A robot vacuum's front bumper needs a lower rim that closes its underside and lets people lift the 2.4 kg machine by it. Datum: body centre on the floor, y to the tail, z up, mm.

- Bumper above: half ring about (0, 4.5), outer radius 172.5, lower edge z 23. Six bosses with 1.75 holes end at z 20.6, at (±46.4, −151.3), (±122.4, −104.4), (±162.9, −26.2).
- Chassis inside: radius 154 about (0, 4.5), with bites of radius 8 at radius 159.5, 29° off the nose; flanks at x ±154.7. Sensor pockets 21.4 wide reach y −152.7 at the nose, and radius 160.9 at 60° off it.
- Fixed shelves: underside z 26.6, x ±154.9 to ±164.5, y −17.8 to −2.8. Either may carry all 24 N.

The rim moves with the bumper, 3.5 back and, once 0.7 back, 1.2° each way about (0, −139). 50,000 a year.

The rim must follow the bumper, clear the chassis and catch the shelves when someone lifts the machine.

It is moulded in ABS as a half ring 2 mm thick. The section rises 2 mm outward and then turns up to meet the bumper's edge at z 23. That upturned edge stiffens it, and the whole shape leaves a plain two-part mould.

The inner radius is 158.5 mm. This leaves 4.5 mm to the chassis, and 1 mm at full travel. The two lobes that carry the front skids reach into the chassis's bites. At 12 mm across they would overlap the bites' rear corners by up to 0.3 mm at full travel, so they are 9.4 mm across. This keeps the 1 mm there too, and trims a corner of each skid.

Three notches make room for the sensor pockets, at the nose with about 0.3 mm left at full travel. The two at the sides reach out to radius 164.6, which leaves 3.7 mm. At full swing the rim comes in there by up to 3.2 mm, so 0.5 mm is left; notches 1 mm shallower would let it strike the pockets.

A rib 2.6 mm thick stands under each shelf. Its top is at z 26.3, which is 0.3 mm below the shelf, and it laps the shelf by nearly 5 mm. The bumper can thus slide freely but takes the weight when lifted. The strength of the rim between rib and nearest screw is to be tested.

Six pads rise to the bosses, with 2 mm of plastic under each screw head. Four small skids stand on the underside.

CAD program (CadQuery, mm):

```python
"""Bumper rim."""

import math
import cadquery as cq

DRAFT = 1
SEAM = 0.3
SMALL_CLEAR = 2.5
BASE = 11
DECK = 31
NOSE_Y = 4.5
FLANK_X = 154.7
STEP_Y = -34
BUMPER_R = 172.5
BUMPER_END = 3
BUMPER_Z0 = 23
RIM_R, RIM_Z, RIM_SEAT, RIM_PAD = 158.5, 16, 18.6, 20.6
RIM_SCREWS, RIM_SKIDS = [(46.4, -151.3), (122.4, -104.4), (162.9, -26.2)], [(78.5, -136), (165, -8)]
POST = (30, -139)
SKEW = 1.2
SHELF_Z = 29
SHELF_T = 2.4
LUG_Y = -11
HANGER_X = FLANK_X + 0.1 + SHELF_T
LUG_X = HANGER_X + (LUG_Y - POST[1]) * math.tan(math.radians(SKEW))
SIDES = (1, -1)


def both(points):
    """Each point and its twin on the left."""
    return [(s * x, y) for s in SIDES for x, y in points]


def mirrored_outline(*corners):
    return [*corners, *((-x, y) for x, y in corners[::-1])]


def nose_point(r, turn):
    """A point of the front half, turn degrees from the nose toward +x."""
    angle = math.radians(turn - 90)
    return r * math.cos(angle), NOSE_Y + r * math.sin(angle)


def level(z):
    return cq.Workplane("XY", origin=(0, 0, z))


section = (
    cq.Sketch()
    .polygon([
        (RIM_R - 6, RIM_Z - 0.9),
        (BUMPER_R - 0.1, RIM_Z + 2.1),
        (BUMPER_R, BUMPER_Z0),
        (BUMPER_R - 2, BUMPER_Z0),
        (BUMPER_R - 2.1, RIM_Z + 3.8),
        (RIM_R - 6, RIM_Z + 1.1),
        (RIM_R - 6, RIM_Z - 0.9),
    ])
    .vertices(cq.NearestToPointSelector((BUMPER_R - 0.1, RIM_Z + 2.1, 0)))
    .fillet(4)
    .reset()
    .vertices(cq.NearestToPointSelector((BUMPER_R - 2.1, RIM_Z + 3.8, 0)))
    .fillet(2)
    .reset()
)

flank = (
    level(BASE)
    .polyline(mirrored_outline((FLANK_X - 14, STEP_Y - 17.4), (FLANK_X + 4.3, STEP_Y - 3.4), (FLANK_X + 4.3, 20)))
    .close()
    .extrude(DECK - BASE)
)
front_notch = (
    level(BASE)
    .center(0, (-156.6 - 140) / 2)
    .rect(31, 16.6)
    .extrude(DECK - BASE)
    .edges("|Z")
    .fillet(3)
)
side_notch = (
    level(BASE)
    .rect(29, 14)
    .extrude(DECK - BASE)
    .edges("|Z")
    .fillet(3)
    .rotate((0, 0, 0), (0, 0, 1), 60)
    .translate((*nose_point(157.6, 59.4), 0))
)
inside = (
    level(BASE)
    .center(0, NOSE_Y)
    .circle(RIM_R)
    .extrude(DECK - BASE)
    .cut(level(BASE).pushPoints(both([nose_point(RIM_R + 3.2, 29.3)])).circle(9.4 / 2).extrude(DECK - BASE))
    .union(flank)
    .union(front_notch)
    .union(side_notch)
    .union(side_notch.mirror("YZ"))
)

rim = (
    cq.Workplane("YZ")
    .placeSketch(section)
    .revolve(360, (0, 0, 0), (0, 1, 0))
    .translate((0, NOSE_Y, 0))
)
rim = rim.cut(
    level(BASE)
    .polyline(mirrored_outline((RIM_R - 8, BUMPER_END - 4), (BUMPER_R + 1, BUMPER_END + 2.2), (BUMPER_R + 1, 200)))
    .close()
    .extrude(DECK - BASE)
)
rim = rim.union(
    level(RIM_Z + 1.8).pushPoints(both(RIM_SCREWS)).circle(7.4 / 2).extrude(RIM_PAD - RIM_Z - 1.8)
)

skid = (
    cq.Workplane("XY")
    .placeSketch(cq.Sketch().rect(8.5, 8.5).vertices().fillet(2).reset())
    .extrude(2.3, taper=12)
    .mirror("XY")
)
for x, y in both(RIM_SKIDS):
    rim = rim.union(skid.translate((x, y, RIM_Z + 1.8)))

rim = rim.cut(inside)

# Ribs under the wheel housings' shelves, which take the weight if the robot is lifted by its bumper
rib_x0, rib_x1 = LUG_X - SEAM, BUMPER_R - 5
rim = rim.union(
    level(RIM_Z + 1.8)
    .pushPoints(both([((rib_x0 + rib_x1) / 2, LUG_Y)]))
    .rect(rib_x1 - rib_x0, 2.6)
    .extrude(SHELF_Z - SHELF_T - SEAM - RIM_Z - 1.8, taper=DRAFT)
)

rim = rim.cut(level(BASE).pushPoints(both(RIM_SCREWS)).circle(4.8 / 2).extrude(RIM_SEAT - BASE))
rim = rim.cut(level(BASE).pushPoints(both(RIM_SCREWS)).circle(SMALL_CLEAR / 2).extrude(DECK - BASE))

result = rim
```
